This cover closes the electronics end of a robot's large joint. Heights are measured along the joint's axis from the point where it crosses the axis of the housing's side port. The housing is 152 mm outside and 142 mm inside, and its rim is a plane that crosses the axis at 60 mm and rises by 16° towards the port. Three M3 posts end at 83.1 mm, on a 64 mm radius, at 60, 180 and 300° from the port; wires loop up to 70 mm. A 3 mm sponge gasket, to be squeezed to 2 mm, keeps hall dust out. People may knock against it, so no screw head may stand out. The number needed is 50 a year.

Fifty covers a year with a slanted rim and sunk screws would need a costly mould, so the cap is printed in PA12 powder, smoothed and dyed.

It carries on the housing's 152 mm outline with a 2.5 mm wall. The top lies at 97 mm: there a 14 mm edge radius begins at 83 mm, about where the high side of the rim ends.

Three bosses rest on the posts. Since the posts are the stop, the gap at the rim stays near 2 mm, and no screw can crush the gasket. Each screw clamps 2.5 mm of nylon at the bottom of a pocket about 11 mm deep, so an M3 x 8 still has 5.5 mm in the post and its head lies well below the surface. The pockets run out through the side.

A lip 4 mm high stands 0.8 mm proud along the rim and hides small differences between cap and casting.

The part in FreeCAD (millimetres):

```python
"""Large cap."""

import math
import FreeCAD as App
import Part
from FreeCAD import Vector

RIM_SLANT = 16  # of the cap's seat
CAP_WALL = 2.5
CAP_LIP, CAP_LIP_H = 0.8, 4
SPONGE_GAP = 2
BOARD_T = 1.6
POST_ANGLES = (60, 180, 300)
CLEARANCE = {2.5: 2.9, 3: 3.4, 4: 4.5, 5: 5.5, 6: 6.6, 8: 9}

# The joint's axis is z, towards the cap; the side port is on +x; the origin is where the two cross.
d, front, rim, top, cap_round = 152, 90, 60, 97, 14
gear_length = 65.5
motor_stack, motor_overhang = 25, 6.5
bearing_w = 10
post_r, posts = 64, (15, 45)

stack = gear_length - 1 - front + 3
shoulder = stack + motor_stack
plate = shoulder + motor_overhang + 1.5
plate_top = plate + 1 + bearing_w
board = plate_top + posts[0]
board_top = board + BOARD_T
post_top = board_top + posts[1]


def polar(radius, angle, z=0):
    return Vector(radius * math.cos(math.radians(angle)), radius * math.sin(math.radians(angle)), z)


def above_rim(offset):
    """A block that fills the space above the slanted rim, raised by offset."""
    rim_frame = App.Placement(Vector(0, 0, rim), App.Rotation(Vector(0, 1, 0), -RIM_SLANT))
    block = Part.makeBox(2 * d, 2 * d, d)
    block.Placement = rim_frame * App.Placement(Vector(-d, -d, offset), App.Rotation())
    return block


def rounded_cylinder(radius, z, height, rounding):
    """A cylinder with its top edge rounded."""
    body = Part.makeCylinder(radius, height, Vector(0, 0, z))
    edges = [e for e in body.Edges if e.CenterOfMass.z > z + height - 0.01]
    return body.makeFillet(rounding, edges)


def cap_pockets(width, z, height):
    """Radial slots over the posts."""
    x1, x2, w = post_r, post_r + 16, width / 2
    slot = Part.Wire([
        Part.LineSegment(Vector(x1, -w, z), Vector(x2, -w, z)).toShape(),
        Part.Arc(Vector(x2, -w, z), Vector(x2 + w, 0, z), Vector(x2, w, z)).toShape(),
        Part.LineSegment(Vector(x2, w, z), Vector(x1, w, z)).toShape(),
        Part.Arc(Vector(x1, w, z), Vector(x1 - w, 0, z), Vector(x1, -w, z)).toShape(),
    ])
    pocket = Part.Face(slot).extrude(Vector(0, 0, height))
    return [pocket.rotated(Vector(0, 0, 0), Vector(0, 0, 1), angle) for angle in POST_ANGLES]


r, low = d / 2, rim - d / 4
dome = rounded_cylinder(r, low, top - low, cap_round)
room = rounded_cylinder(r - CAP_WALL, low, top - CAP_WALL - low, cap_round - CAP_WALL)
room = room.cut(cap_pockets(11, post_top, 20))

# raised lip along the rim
lip = Part.makeCylinder(r + CAP_LIP, top - low, Vector(0, 0, low))
lip = lip.cut(above_rim(SPONGE_GAP + CAP_LIP_H))

cap = lip.fuse(dome).removeSplitter().cut(room)
cap = cap.cut(cap_pockets(7, post_top + CAP_WALL, 20))
cap = cap.cut([Part.makeCylinder(CLEARANCE[3] / 2, CAP_WALL, polar(post_r, angle, post_top)) for angle in POST_ANGLES])
cap = cap.common(above_rim(SPONGE_GAP)).removeSplitter()

result = cap
Part.show(result)
```
